- Drives a 36-tooth spur gear, module 1, 20 degrees, from a gearmotor shaft; the centres are 27 mm apart. One design serves two wheel drives and a flipper drive in each robot.
- Shaft: 8 mm, with a 3 × 3 mm key standing 1.2 mm out of it. Retaining compound holds the pinion in its place along the shaft.
- Wheel drive: gear 6 mm wide, from 6.7 to 12.7 mm beyond the motor's face; a wall follows at 13.5 mm. Up to 3.5 N m.
- Flipper drive: gear 10 mm wide, from 9.8 to 19.8 mm beyond the motor's face; a bearing cheek follows at 21.2 mm. Up to 9 N m, in both directions.
- Screw heads round the flipper motor's shaft leave a radius of 10.2 mm.
- Grease, shocks from landings.
- 900 a year.

The ratio on 27 mm centres gives 18 teeth of module 1. Their tips reach 10 mm radius, just inside the screw heads.

The flipper drive decides the strength. 9 N m at 9 mm radius is 1,000 N on a 10 mm face, which is about 323 MPa at the tooth root (form factor 0.31). Soft steel would wear and bend under that, so the teeth are hobbed in 16MnCr5 and case-hardened, and the bore is ground afterwards.

A width of 12 mm covers the wide gear with 1 mm to spare at each end, and it also spans the narrow gear within the wheel drive's room. One part therefore does for all three places.

The key carries the torque: 2,250 N on 1.2 × 12 mm is 156 MPa. The keyway is 1.4 mm deep and leaves at least 2.1 mm to the tooth roots. Teeth are thinned by 0.08 mm for backlash, and both bore ends are chamfered.

CAD program (build123d, mm):

```python
"""Pinion. z = 0 is its end nearer the motor: 0.9 mm beyond the motor's face in a wheel drive, 8.8 mm in the flipper drive."""

from math import acos, cos, degrees, pi, radians, sin, tan
from build123d import *

module = 1
pinion_teeth = 18
backlash = 0.08
pinion_w = 12
motor_shaft_d = 8
key_w = 3
keyway_depth = 1.4
sides = (-1, 1)


def polar(r, angle):
    return r * cos(radians(angle)), r * sin(radians(angle))


def block(x, y, z, mode=Mode.ADD):
    with Locations((sum(x) / 2, sum(y) / 2, sum(z) / 2)):
        Box(abs(x[1] - x[0]), abs(y[1] - y[0]), abs(z[1] - z[0]), mode=mode)


def outline(points):
    """A face through corners (x, y) or (x, y, radius)."""
    stops = []
    for before, (x, y, *r), after in zip(points[-1:] + points, points, points[1:] + points[:1]):
        here = Vector(x, y)
        a, b = (Vector(*before[:2]) - here).normalized(), (Vector(*after[:2]) - here).normalized()
        half = acos(a.dot(b)) / 2
        stops.append([here + a * (r[0] / tan(half)), here + (a + b).normalized() * (r[0] / sin(half) - r[0]), here + b * (r[0] / tan(half))] if r else [here])
    edges = [Edge.make_three_point_arc(*s) for s in stops if len(s) == 3]
    edges += [Edge.make_line(s[-1], t[0]) for s, t in zip(stops, stops[1:] + stops[:1]) if (s[-1] - t[0]).length > 1e-6]
    face = Face(Wire(edges))
    return face if face.normal_at().Z > 0 else -face


def turned(profile):
    with BuildPart() as part:
        revolve(Plane.XZ * outline(profile), Axis.Z)
    return part.part


def gear_outline(teeth):
    """Involute teeth at 20 degrees, the first on +x."""
    pitch, tip, root = module * teeth / 2, module * (teeth / 2 + 1), module * (teeth / 2 - 1.25)
    base, involute = pitch * cos(radians(20)), lambda a: tan(a) - a
    half = lambda r: degrees((pi * module / 2 - backlash) / 2 / pitch + involute(radians(20)) - involute(acos(min(base / r, 1))))
    foot, edges = max(base, root + 0.15), []
    for k in range(teeth):
        mid = 360 * k / teeth
        for s in sides:
            edges.append(Edge.make_three_point_arc(*[polar(r, mid + s * half(r)) for r in (foot, (foot + tip) / 2, tip)]))
            edges.append(Edge.make_line(polar(root, mid + s * half(foot)), polar(foot, mid + s * half(foot))))
        edges.append(Edge.make_three_point_arc(polar(tip, mid - half(tip)), polar(tip, mid), polar(tip, mid + half(tip))))
        edges.append(Edge.make_three_point_arc(polar(root, mid + half(foot)), polar(root, mid + 180 / teeth), polar(root, mid + 360 / teeth - half(foot))))
    return Face(Wire(edges))


def gear(teeth, width, bore):
    with BuildPart() as wheel:
        extrude(gear_outline(teeth), amount=width, dir=(0, 0, 1))
        add(turned([(0, 0), *bore, (0, width)]), mode=Mode.SUBTRACT)
    return wheel.part


r = motor_shaft_d / 2
with BuildPart() as pinion:
    add(gear(pinion_teeth, pinion_w, [(r + 0.4, 0), (r, 0.4), (r, pinion_w - 0.4), (r + 0.4, pinion_w)]))
    block((0, r + keyway_depth), (-key_w / 2, key_w / 2), (0, pinion_w), Mode.SUBTRACT)  # keyway for a 3 x 3 key, DIN 6885

result = pinion.part
```
